Enclose a leg's belt drive. Origin: the screw's axis; heights z from the foot pin; mm.

The tail fitting bears at z = 68 with a boss 44.85 across, 2.7 high. The motor plate closes the other side at z = 124. Four M8 ties on a 76 square pass through, and the leg's 8.1 kN peak thrust with them. Two M6 cap screws at (178, ±28) and 6 mm dowels at (54, 40) and (178, 0) hold the motor plate.

Belt and screw pulley are 60 across, z = 100 to 122. The motor pulley, 43 across, is at x = 112, its washer down to z = 93.5. Against the motor plate a nut plate, x = 73 to 163, 76 wide, 6.35 thick, slides ±2.

The 20 wide belt must come out through the motor's opening with the leg in place, and its wear must be visible. M4 cable ties: (192, -20, 104) and (168, -48, 104). Dusty; 180 a year.

I mill a one-piece tray from 6061, open toward the motor plate, so dust can enter only at that joint and at the window, which gets a plug. At 180 a year milling needs no tooling, and nearly all the work is done from the open side.

The belt room is 63 mm wide, 1.5 mm clear each side of the belt. Its floor lies at z = 78. That leaves 22 mm under the screw's pulley, so a 20 mm belt can drop there, stand on the floor and be drawn out at the motor. A 7 mm deep recess holds the nut plate, with room for its ±2 mm of travel.

The thinnest wall, 2 mm, is between belt room and tie holes. The thrust spreads over about 4,400 mm² of wall around the screw, so 8.1 kN adds only 2 MPa. The back is 10 mm thick, with a 45 mm recess for the boss and an oblong window, 48 x 16 mm, for looking at the belt.

The model, in CadQuery:

```python
"""Belt housing. It stays on the parked machine: the motor lifts out with its pulley, and the belt is drawn along the floor and out through the motor's seat."""

import cadquery as cq

BEARING_GRIP = 0.02
TIE = 76
HOUSING_Z = 68
PLATE_Z = 124
TAIL_PILOT_D = 45
PILOT_H = 3
HOUSING_W, HOUSING_END, HOUSING_CUT, HOUSING_R = 96, 192, 10, 3
EDGE = 1  # the chamfer round the belt housing's back
FLOOR_Z, BELT_ROOM_W, ROOM_END, ROOM_R = 78, 63, 160, 11  # standing on this floor, the belt passes under the screw's pulley
WINDOW_X = 148
WINDOW_W = 16
WINDOW_L = 48
HOUSING_SCREWS, DOWELS = ((178, -28), (178, 28)), ((54, 40), (178, 0))
DOWEL_D, DOWEL_L, REAMING = 6, 16, 0.2
MOTOR_X = 112
TENSION = 2
NUT_PLATE_X = (-39, 51)
NUT_PLATE_W = 76
NUT_PLATE_R = 5
RECESS_PLAY, RECESS_DEPTH = 0.3, 7  # the nut plate's room in the belt housing
LEG_TIE_Z = 114
TIE_SCREW_AT = 10
TIE_TAP = 9
TIE_DRILL = 11
LEG_TIES = {-1: cq.Plane((HOUSING_END, -20, LEG_TIE_Z), (0, 0, -1), (1, 0, 0)), 1: cq.Plane((168, -HOUSING_W / 2, LEG_TIE_Z), (0, 0, -1), (0, -1, 0))}  # legs are left- or right-handed and use one tie each; every housing is drilled for both
THREADS = {3: (0.5, 3.4, 2.5), 4: (0.7, 4.5, 3.3), 5: (0.8, 5.5, 4.2), 6: (1, 6.6, 5), 8: (1.25, 9, 6.8)}
SINK = {5: (10, 5.5), 6: (11, 6.5), 8: (14, 9)}  # counterbores for cap screws
TIE_SCREW = (TIE_SCREW_AT, 0)


def rectangle(x0, x1, y0, y1):
    return [(x0, y0), (x1, y0), (x1, y1), (x0, y1)]


HOUSING_OUTLINE = [(-HOUSING_W / 2, -HOUSING_W / 2), (HOUSING_END - HOUSING_CUT, -HOUSING_W / 2), (HOUSING_END, HOUSING_CUT - HOUSING_W / 2), (HOUSING_END, HOUSING_W / 2 - HOUSING_CUT), (HOUSING_END - HOUSING_CUT, HOUSING_W / 2), (-HOUSING_W / 2, HOUSING_W / 2)]
RECESS_OUTLINE = rectangle(*(MOTOR_X + x + way * (TENSION + RECESS_PLAY) for x, way in zip(NUT_PLATE_X, (-1, 1))), -NUT_PLATE_W / 2 - RECESS_PLAY, NUT_PLATE_W / 2 + RECESS_PLAY)


def tie_hole(piece, tie):
    """The blind M4 thread for a cable tie's screw."""
    return (
        piece.copyWorkplane(cq.Workplane(tie))
        .pushPoints([TIE_SCREW]).hole(4, TIE_TAP)
        .pushPoints([TIE_SCREW]).hole(THREADS[4][2], TIE_DRILL)
    )


back = cq.Workplane(cq.Plane((0, 0, HOUSING_Z), (1, 0, 0), (0, 0, -1)))
front = cq.Workplane("XY", origin=(0, 0, PLATE_Z))

room = (
    cq.Workplane("XY", origin=(0, 0, FLOOR_Z))
    .moveTo(0, -BELT_ROOM_W / 2)
    .lineTo(ROOM_END, -BELT_ROOM_W / 2)
    .lineTo(ROOM_END, BELT_ROOM_W / 2)
    .lineTo(0, BELT_ROOM_W / 2)
    .threePointArc((-BELT_ROOM_W / 2, 0), (0, -BELT_ROOM_W / 2))
    .close()
    .extrude(PLATE_Z - FLOOR_Z)
    .edges("|Z and >X").fillet(ROOM_R)
)

recess = (
    cq.Workplane("XY", origin=(0, 0, PLATE_Z - RECESS_DEPTH))
    .polyline(RECESS_OUTLINE).close()
    .extrude(RECESS_DEPTH)
    .edges("|Z").fillet(NUT_PLATE_R)
)

housing = (
    cq.Workplane("XY", origin=(0, 0, HOUSING_Z))
    .polyline(HOUSING_OUTLINE).close()
    .extrude(PLATE_Z - HOUSING_Z)
    .edges("|Z").fillet(HOUSING_R)
    .faces("<Z").edges().chamfer(EDGE)
    .cut(room)
    .cut(recess)
)

housing = (
    housing.copyWorkplane(back)
    .pushPoints([(0, 0)]).hole(TAIL_PILOT_D, PILOT_H)
    .faces("<Z").edges(cq.selectors.RadiusNthSelector(-1)).chamfer(0.5)
)

housing = (
    housing.copyWorkplane(back)
    .rarray(TIE, TIE, 2, 2).hole(THREADS[8][1])
    .pushPoints(HOUSING_SCREWS).cboreHole(THREADS[6][1], *SINK[6])
    .pushPoints([(WINDOW_X, 0)]).slot2D(WINDOW_L, WINDOW_W, 90).cutBlind(HOUSING_Z - FLOOR_Z)
)

housing = (
    housing.copyWorkplane(front)
    .pushPoints(DOWELS).hole(DOWEL_D - BEARING_GRIP, DOWEL_L / 2)
    .pushPoints(DOWELS).hole(DOWEL_D - REAMING, DOWEL_L / 2 + 1)
)

for tie in LEG_TIES.values():
    housing = tie_hole(housing, tie)

result = housing
```
